An upright vacuum motor in a household dock runs at 35,000 rpm for some 15 seconds at a time. This part stands under its tail and keeps its hum out of the housing. Heights are from the casing's floor.

- Motor: 0.7 kg. Its tail is a cylinder of 24 mm diameter with a flat end, which must stand at height 8 mm. From height 16 mm the motor flares out.
- Casing: a round cup on the floor, 13 mm high, 32 mm across at the bottom and 32.3 mm at the top.
- The tail must stay centred. Starting torque is up to 0.3 N m, shared with a second support at the motor's head.
- Warm exhaust air flows round the part.
- It is fitted by hand, from above, with no fasteners to spare.
- 50,000 a year.

Isolation needs something soft between tail and floor, and warm air calls for a rubber that ages slowly: EPDM, pressed in a simple two-part mould.

The part is a thick cup. Its floor fills the 8 mm under the tail. Between 12 and 24 mm diameter it offers 340 mm². With rubber of about 2.5 MPa the stiffness is 2.5 x 340 / 8 = 106 N/mm, and 0.7 kg on that alone swings at about 62 Hz. That is for rubber free to bulge. Here the casing closes it in and little but the hole is free, 302 mm² against 340 mm² loaded: a shape factor of 1.13. It raises the stiffness up to 1 + 2 x 1.13² = 3.6 times, to 380 N/mm, and the swing to about 117 Hz. The motor turns at 583 Hz, five times as fast, so little gets through. The figure is an estimate until the rubber is chosen.

A wall 4 mm thick rises 6 mm round the tail and centres it. It ends at 14 mm, 2 mm below the flare, so the metal never rests on the rim.

The tail is round, so only friction holds it against the starting torque. Under the motor's weight of 7 N, with a friction of 0.6 at a mean radius of 9.3 mm, that is 7 x 0.6 x 9.3 = 39 N mm, or 0.04 N m. The support at the head must take the other 0.26 N m.

Outside, the part grows from 32 to 32.2 mm and so follows the casing's taper. It is pushed in, and the motor keeps it there. A 12 mm hole runs through the floor.

The part in CadQuery (millimetres):

```python
"""Fan mount, about the motor's axis. The casing's floor, on which it stands, is at z = 14."""

import cadquery as cq

WALL = 2.0
FAN_Z = (22, 128)
CASING_Z = 12

low = CASING_Z + WALL
mount = (
    cq.Workplane("XZ")
    .polyline([
        (6, low),
        (16, low),
        (16.1, FAN_Z[0] + 6),
        (12, FAN_Z[0] + 6),
        (12, FAN_Z[0]),
        (6, FAN_Z[0]),
    ])
    .close()
    .revolve(360, (0, 0, 0), (0, 1, 0))
)

result = mount
```
